- Job: fill six round openings in the rear of a power tool's housing, three in each flank, so that nothing can be poked in.
- Datum: axis of the middle pair of openings, at the housing's middle plane.
- Openings: pitch 12 mm in a row; 9.2 mm across at the inner wall face, widening to 9.6 mm outside.
- The inner wall faces lie 21 mm either side of the middle plane, the outer faces 24.6 mm.
- The housing's two halves close from the sides. No screws are available here.
- A choke passes 9.5 mm above the datum.
- Load: a finger pushing on any one opening. Mains wiring is close, so the material must resist flame.
- Quantity: 60,000 sets a year.

Six loose plugs would mean six pieces to place and six snap fits. One piece can fill all the openings, since they face each other in pairs.

A web 2 mm thick and 41.8 mm wide spans the housing with 0.1 mm to spare at each wall. Three domed buttons of 8.5 mm stand at each edge and pass into the openings, ending 0.7 mm proud. When a finger pushes one in, the web's far edge meets the opposite wall, so no clip is needed.

Three cross ribs, 1.6 mm thick and 7 mm high in all, join the buttons in pairs and keep the web from buckling. I mould it in flame-rated ABS, parted through the web, so buttons and ribs draw both ways without slides.

The model, in CadQuery:

```python
"""Side plate."""

import cadquery as cq

WALL = 2.5
DRAFT = 1.5
BUTT_HALF = 23.5
BUTTONS = (223.5, 235.5, 247.5)
BUTTON_D = 8.5

plate = cq.Workplane("XY").box(BUTTONS[-1] - BUTTONS[0] + BUTTON_D + 2, 2 * (BUTT_HALF - WALL - 0.1), 2)

button = (
    cq.Workplane("XY")
    .polyline([(0, 21.2), (0.8, 21.2), (BUTTON_D / 2, 21.6), (BUTTON_D / 2, 24), (0.8, 25.3), (0, 25.3)])
    .close()
    .revolve(360, (0, 0, 0), (0, 1, 0))
    .edges("%CIRCLE")
    .filter(lambda e: abs(e.Center().y - 24) < 0.01)
    .fillet(1.2)
)
buttons = button.mirror("XZ", union=True)
rib = cq.Workplane("XY").rect(1.6, 44).extrude(3.5, both=True, taper=DRAFT)

for x in BUTTONS:
    offset = (x - BUTTONS[1], 0, 0)
    plate = plate.union(rib.translate(offset)).union(buttons.translate(offset))

result = plate
```
